Housing of a bench fraction collector, over mains electrics. Datum: turntable axis at bench level; x left, y front, z up, mm.
- Drip tray on top, z 76; Ø11 spout along y 0, z 77, from x −116 outward.
- Steady a Ø16 spindle at (0, 0) against 3.2 N m and a Ø15 post (Ø14.95 below z 76) at (−129, −121), both bolted below.
- Floor plate: top z 5.5; M5 screws at (±131, 130), (131, −130), (−131, −88).
- Connector panel: 168 wide, centre x −20, face y −128, top z 64.
- Motor carrier: M4 pivot (129.6, −80.1), seat z 66.1. Its Ø6 neck passes the top at (104.9, −104.9), swinging 8.6° outward and 1 mm inward. Its spring hooks at (66.6, −66.6, 69.2), 11 N.
- Front leans 13° from y 163, z 1.5; up it, keypad 200×52×0.8 at 39, window 54×22 at x 55, 44, upright 17.8 tail at x −12, 41.
- Spills stay out.
- 2,000 yearly.

Mains inside and 2,000 a year point to a moulding in flame-retardant ABS, open below, with 3 mm walls and 1° of draft on the sides.

The spindle and post are bolted below, so the shell only has to keep them upright. Each gets a guide boss 40 mm long, from z 36 to 76, cored undersize and reamed to 16.03 and 15 mm. Ribs 2 mm thick run from the spindle's boss across the top, joined by a ring at 60 mm radius. The front rib's end leans 13° with the front and stops 1.5 mm short of the outer face. At z 73 the leaning front has come back to y 146.5, so an upright end at y 147.5 would stand up to 1 mm out of the face above the keypad. The post's boss has three ribs of its own.

Liquid on the top must not find the carrier's slot, so a collar 4.5 mm high surrounds it. The slot is an arc about the pivot, and its end also stops the carrier. A trough lets the tray's spout lie partly below the top face. The post's bore has no collar, and a spill that stands round the post would seep in through its 0.05 mm of play. So a 3 mm bead of neutral-cure silicone is laid all round the post once that is bolted down, and fills the bore's lead-in and the corner above it. Whoever draws the post must cut the bead and lay a new one.

The four plate bosses take melted-in M5 inserts and are tied to the side walls. The panel stands in a recess 170 mm wide. The keypad lies in a recess of its own depth, 0.5 mm larger on each side.

CAD program (CadQuery, mm):

```python
"""Base shell."""

import math
import cadquery as cq

DRAFT = 0.6  # degrees, on ribs, bosses and bores
SHEET = 1.5
INSERT_MELT = 0.05  # a heat-set insert is this much larger than the mouth of its drafted hole
BASE_W, BASE_REAR, BASE_FRONT = 292, -145, 163
SKIRT_Z, DECK_Z, WALL, EDGE_R = 1.5, 76, 3, 4
SIDE_DRAFT, FRONT_SLOPE = 1, 13
CEILING_Z = DECK_Z - WALL
COVE_R = WALL / 2  # the shell's inside corners
RECESS_X, RECESS_W, RECESS_Z, CHEEK_Y = -20, 170, 61, -124
RIB_T, RIB_Z, RING_R = 2, 59, 60
PLATE_BOSSES, PLATE_BOSS_D = [(-131, 130), (131, 130), (131, -130), (-131, -88)], 10.5
FRONT = cq.Plane((0, BASE_FRONT, SKIRT_Z), (-1, 0, 0), (0, math.cos(math.radians(FRONT_SLOPE)), math.sin(math.radians(FRONT_SLOPE))))
KEYPAD_AT, KEYPAD, KEYPAD_T = (0, 39), (200, 52), 0.8
WINDOW_AT, WINDOW = (-55, 44), (54, 22)
TAIL_AT, TAIL_SLOT = (12, 41), (3, 20)
PLATE_Z = 4
FLOOR_Z = PLATE_Z + SHEET
PANEL_Y = -128
SPOUT_Z = 77
SPOUT_D = 11
SPOUT_START = -122
SPINDLE_D = 16
SPINDLE_BORE = 16.03
BAND_R = 142.5
SLEEVE_D = 12
SQUEEZE = 0.2
DRIVE_ANGLE = -45
SLOT_PLAY = 0.6
FOLLOW = 1
DAM_T, DAM_TOP = 0.9, 80.5  # the collar round the deck's slot, higher than the 3.5 mm to which a spill can stand
DRIVE = cq.Location((0, 0, 0), (0, 0, 1), DRIVE_ANGLE) * cq.Location((BAND_R + SLEEVE_D / 2 - SQUEEZE, 0, 0))
MOTOR_Z = 64
NECK_D = 6
PIVOT_Y = 35
RELEASE = 8.6
PIVOT_TOP = MOTOR_Z + SHEET + 0.6
HOOK_X = -15
HOOK_W = 3
PULL_D, PULL_WIRE, PULL_LENGTH, PULL_Z, ANCHOR_D = 6.5, 0.8, 42.5, 69.2, 4.2  # the length is from eye to eye, on the wire
PULL_X = HOOK_X + (PULL_D - PULL_WIRE) / 2 - math.sqrt((PULL_D / 2 - PULL_WIRE) ** 2 - (HOOK_W / 2) ** 2)
POST_AT = (-129, -121)
POST_D = 15
SOCKET_Z = 36

CENTRE = cq.Location((0, 0, 0))
PIVOT = DRIVE * cq.Location((0, PIVOT_Y, 0))


def tan(degrees):
    return math.tan(math.radians(degrees))


def turned(profile, place=CENTRE):
    """Revolves (radius, z) corners about the z of place."""
    return cq.Workplane("XZ").polyline(profile).close().revolve(360, (0, 0, 0), (0, 1, 0)).val().moved(place)


def peg(place, d, z0, z1, draft=DRAFT):
    """A round boss or hole that is d across at z0 and narrows toward z1."""
    return turned([(0, z0), (d / 2, z0), (d / 2 - abs(z1 - z0) * tan(draft), z1), (0, z1)], place)


def boss(place, d, z0, z1, r):
    """A peg that hangs from a wall at z0, with a rounded root."""
    corners = [
        (0, z0 + 0.5),
        (0, z1),
        (d / 2 - (z0 - z1) * tan(DRAFT), z1),
        (d / 2, z0),
        (d / 2 + r + 0.1, z0),
        (d / 2 + r + 0.1, z0 + 0.5),
        (0, z0 + 0.5),
    ]
    section = cq.Sketch().polygon(corners).vertices(cq.selectors.NearestToPointSelector((d / 2, z0, 0))).fillet(r)
    return cq.Workplane("XZ").placeSketch(section).revolve(360, (0, 0, 0), (0, 1, 0)).val().moved(place)


def hole(place, d, z0, z1, lead=0.0, draft=0.0):
    """A hole that is d across at z1, with a lead-in at z0; a cored one widens toward z0."""
    way, mouth = math.copysign(lead, z1 - z0), d / 2 + abs(z1 - z0) * tan(draft)
    return turned([(0, z0), (mouth + lead, z0), *([(mouth, z0 + way)] if lead else []), (d / 2, z1), (0, z1)], place)


def block(xs, ys, z0, z1, draft=0.0, place=CENTRE):
    """A rib, pad or pocket that has these sides at z0 and narrows toward z1."""
    return (
        cq.Workplane("XY", origin=(sum(xs) / 2, sum(ys) / 2, z0))
        .rect(abs(xs[1] - xs[0]), abs(ys[1] - ys[0]))
        .extrude(z1 - z0, taper=draft)
        .val()
        .moved(place)
    )


def about(size, middle=0.0):
    return middle - size / 2, middle + size / 2


def base_body(inset, bottom):
    """The base's outer shape, set in by a wall."""
    sections = []
    for z in (bottom, DECK_Z - inset):
        side = inset + (z - SKIRT_Z) * tan(SIDE_DRAFT)
        front = BASE_FRONT - inset / math.cos(math.radians(FRONT_SLOPE)) - (z - SKIRT_Z) * tan(FRONT_SLOPE)
        section = cq.Workplane("XY", origin=(0, (BASE_REAR + side + front) / 2, z)).rect(BASE_W - 2 * side, front - BASE_REAR - side)
        sections.append(section.val())
    body = cq.Workplane(obj=cq.Solid.makeLoft(sections, True))
    return body.edges("not <Z").fillet(max(EDGE_R - inset, COVE_R))


def spout_body(r, end):
    """The spout's round-ended rod, from under the tray to x = end."""
    return (
        cq.Workplane("XY", origin=(0, 0, SPOUT_Z))
        .moveTo(SPOUT_START + r, 0)
        .threePointArc((SPOUT_START + r * math.sqrt(0.5), r * math.sqrt(0.5)), (SPOUT_START, r))
        .lineTo(end, r)
        .lineTo(end, 0)
        .close()
        .revolve(360, (0, 0, 0), (1, 0, 0))
    )


def drive_slot(width, z0, z1):
    """The way of the drive bearing through the deck. Its outer end stops the carrier."""
    play, follow = math.degrees(SLOT_PLAY / PIVOT_Y), math.degrees(FOLLOW / PIVOT_Y)
    start = -90 - follow + play
    end = start + RELEASE + follow - 2 * play
    middle = (start + end) / 2

    def at(r, angle):
        return r * math.cos(math.radians(angle)), PIVOT_Y + r * math.sin(math.radians(angle))

    sections = []
    for z, w in ((z0, width), (z1, width - 2 * abs(z1 - z0) * tan(DRAFT))):
        inner, outer = about(w, PIVOT_Y)
        section = (
            cq.Workplane("XY", origin=(0, 0, z))
            .moveTo(*at(inner, start))
            .threePointArc(at(inner, middle), at(inner, end))
            .tangentArcPoint(at(outer, end), relative=False)
            .threePointArc(at(outer, middle), at(outer, start))
            .tangentArcPoint(at(inner, start), relative=False)
            .close()
        )
        sections.append(section.val())
    return cq.Solid.makeLoft(sections, True).moved(DRIVE)


left, right = about(RECESS_W, RECESS_X)
shell = base_body(0, SKIRT_Z).cut(base_body(WALL, SKIRT_Z - 1))

# Cheeks and header of the connector recess
for side in ((left - 2.7, left + 0.8), (right - 0.8, right + 2.7)):
    shell = shell.union(block(side, (BASE_REAR + 2, CHEEK_Y + 0.8), CEILING_Z, SKIRT_Z, DRAFT))
shell = shell.union(block((left - 1, right + 1), (PANEL_Y + SHEET + 0.2, CHEEK_Y), CEILING_Z, RIB_Z, DRAFT))
shell = shell.cut(block((left, right), (BASE_REAR - 2, PANEL_Y), SKIRT_Z - 1, RECESS_Z, DRAFT))
cheek_roots = shell.edges().filter(
    lambda e: e.Length() > RECESS_Z
    and abs(e.Center().y - BASE_REAR - WALL) < 1
    and abs(abs(e.Center().x - RECESS_X) - RECESS_W / 2 - WALL) < 1
)
shell = cheek_roots.fillet(COVE_R - 0.1)

# Guide of the spindle, with the deck's ribs
shell = shell.union(boss(CENTRE, SPINDLE_D + 6, CEILING_Z, SOCKET_Z, COVE_R))
shell = shell.union(
    turned([(RING_R - RIB_T / 2, CEILING_Z), (RING_R - RIB_T / 2 + 0.2, RIB_Z), (RING_R + RIB_T / 2 - 0.2, RIB_Z), (RING_R + RIB_T / 2, CEILING_Z)])
)
for angle, reach in ((0, 143), (45, 180), (135, 180), (180, 115), (math.degrees(math.atan2(POST_AT[1], POST_AT[0])), 168), (270, 125), (DRIVE_ANGLE, RING_R)):
    shell = shell.union(block((SPINDLE_D / 2 + 1.5, reach), about(RIB_T), CEILING_Z, RIB_Z, DRAFT, cq.Location((0, 0, 0), (0, 0, 1), angle)))

# The front rib's end leans with the front and stays inside its wall
front_rib = block((SPINDLE_D / 2 + 1.5, 150), about(RIB_T), CEILING_Z, RIB_Z, DRAFT, cq.Location((0, 0, 0), (0, 0, 1), 90))
beyond = cq.Workplane(FRONT).workplane(offset=-WALL / 2).rect(20, 200).extrude(30)
shell = shell.union(cq.Workplane(obj=front_rib).cut(beyond))

# Bosses for the bottom plate, tied to the side walls
for x, y in PLATE_BOSSES:
    place = cq.Location((x, y, 0))
    shell = shell.union(boss(place, PLATE_BOSS_D + 1.4, CEILING_Z, FLOOR_Z, COVE_R))
    shell = shell.union(block((x, math.copysign(BASE_W / 2 - 2.4, x)), about(2.8, y), CEILING_Z, FLOOR_Z, DRAFT))
    shell = shell.cut(turned([(0, FLOOR_Z), (3 - INSERT_MELT / 2, FLOOR_Z), (2.3, CEILING_Z - 3), (0, CEILING_Z - 3)], place))

# Guide of the post; a bead of silicone round the post seals the bore's lead-in against spills
post = cq.Location((*POST_AT, 0))
shell = shell.union(boss(post, POST_D + 6.5, CEILING_Z, SOCKET_Z, COVE_R))
shell = shell.union(block((-14.6, 0), about(2.4), CEILING_Z, SOCKET_Z + 4, DRAFT, post))
shell = shell.union(block(about(2.4), (-22, 0), CEILING_Z, SOCKET_Z + 4, DRAFT, post))
shell = shell.union(block((0, left - POST_AT[0] - 1), about(2.4, -4.5), CEILING_Z, SOCKET_Z + 4, DRAFT, post))
for place, d in ((CENTRE, SPINDLE_BORE), (post, POST_D)):
    shell = shell.cut(hole(place, d - 1.2, DECK_Z, SOCKET_Z, 0.7, DRAFT))
    shell = shell.cut(hole(place, d, DECK_Z, SOCKET_Z))

# Trough for the drain spout
above = cq.Workplane("XY", origin=(SPOUT_START, 0, CEILING_Z + 1)).rect(100, 100).extrude(30)
shell = shell.union(spout_body(SPOUT_D / 2 + 0.3 + WALL, -BASE_W / 2 + 2.4).cut(above))
shell = shell.cut(spout_body(SPOUT_D / 2 + 0.3, -BASE_W))

# Drive: spill collar and slot, pivot boss, spring anchor
shell = shell.union(drive_slot(NECK_D + 2 * (SLOT_PLAY + DAM_T) + 0.2, DECK_Z, DAM_TOP))
shell = shell.cut(drive_slot(NECK_D + 2 * SLOT_PLAY + 2 * (DAM_TOP - CEILING_Z) * tan(DRAFT), DAM_TOP, CEILING_Z))
shell = shell.union(boss(PIVOT, 11, CEILING_Z, PIVOT_TOP, COVE_R))
shell = shell.cut(peg(PIVOT, 5 - INSERT_MELT, PIVOT_TOP, CEILING_Z + 0.5))
anchor = DRIVE * cq.Location((PULL_X - PULL_LENGTH + (PULL_WIRE + ANCHOR_D) / 2, 0, 0))
shell = shell.union(peg(anchor, ANCHOR_D + 2 * (CEILING_Z - PULL_Z) * tan(DRAFT), CEILING_Z, RIB_Z + 3))

# Keypad recess, display window and slot for the keypad's tail
for at, size, depth in ((KEYPAD_AT, (KEYPAD[0] + 1, KEYPAD[1] + 1), KEYPAD_T), (WINDOW_AT, WINDOW, WALL + 0.1), (TAIL_AT, TAIL_SLOT, WALL + 0.1)):
    outline = cq.Workplane(FRONT).workplane(offset=-depth).center(*at).rect(*size).val()
    opening = cq.Face.makeFromWires(outline)
    opening = opening.fillet2D(1, opening.Vertices())
    shell = shell.cut(cq.Solid.extrudeLinear(opening, cq.Vector(0, WALL + 2, 0)))

result = shell
```
